At the bottom of its stroke, a robot's tool shaft is caught by a collar that lands on a urethane ring. The ring must not rotate, but the nut directly under it does. Design the support between them.

Zero is the upper face of the nut's fixed outer ring, which is 72 mm across and held by six M4 screws on 64 mm; longer screws may be used. The rotating nut, 46 mm across, stands 3 mm above that face. The 20 mm shaft passes through the middle, sliding and turning.

The urethane ring is 24 mm inside, 40 mm outside and 8 mm high, and is glued in place. Its top may be no higher than 18 mm. The collar is 44 mm across and can press with 750 N. Six hundred a year, in a dry interior.

The support has to bridge a rotating part, so it becomes a low, hollow turret, turned from 6061-T6 bar. A flange 72 mm across and 4 mm thick lies on the nut's fixed ring and shares its six screws.

Inside, a space 48 mm across and 4 mm high leaves 1 mm round and above the rotating nut. The floor over it is 4 mm thick. With 750 N on the ring's middle, 8 mm inside the support, the floor sees roughly 15 MPa.

The urethane ring lies in a recess 2 mm deep and 40.2 mm across, which keeps it centred when it is hit; its top is at 16 mm. The turret is 55 mm across, so it clears the screw heads by 1 mm. A 22 mm hole gives the shaft 1 mm all round.

CAD program (CadQuery, mm):

```python
"""Buffer seat."""

import cadquery as cq

LEAD_IN = 0.5
CLEAR = {3: 3.4, 4: 4.5, 5: 5.5, 6: 6.6, 8: 9}
NUT_FLANGE_D = 72
NUT_PCD = 64
NUT_SCREWS = 6
BOSS_HOLE = 22
BUFFER, BUFFER_SINK = (24, 40, 8), 2  # bore, outside and height of the urethane rings that the collars land on
BUFFER_SEAT_T, BUFFER_SEAT_D, BUFFER_SEAT_ROOM = 4, 55, (48, 4)  # it bridges the turning screw nut

ring_r, room, floor = BUFFER[1] / 2 + 0.1, BUFFER_SEAT_ROOM, BUFFER_SEAT_ROOM[1] + BUFFER_SEAT_T

# flange and turret
buffer_seat = (
    cq.Workplane("XY")
    .circle(NUT_FLANGE_D / 2)
    .extrude(BUFFER_SEAT_T)
    .faces(">Z")
    .edges()
    .chamfer(LEAD_IN)
    .faces(">Z")
    .workplane()
    .circle(BUFFER_SEAT_D / 2)
    .extrude(floor + BUFFER_SINK - BUFFER_SEAT_T)
)

# bore, with the buffer's recess around it
buffer_seat = (
    buffer_seat.faces(">Z")
    .workplane()
    .cboreHole(BOSS_HOLE, 2 * ring_r, BUFFER_SINK)
    .faces(">Z")
    .edges()
    .chamfer(LEAD_IN)
    .edges(cq.selectors.RadiusNthSelector(0))
    .edges(">Z")
    .chamfer(LEAD_IN)
)

# room for the nut, and the flange's screws
buffer_seat = (
    buffer_seat.faces("<Z")
    .workplane()
    .hole(room[0], room[1])
    .faces("<Z")
    .edges()
    .chamfer(LEAD_IN)
    .faces("<Z")
    .workplane()
    .polarArray(NUT_PCD / 2, 0, 360, NUT_SCREWS)
    .hole(CLEAR[4], BUFFER_SEAT_T)
)

result = buffer_seat
```
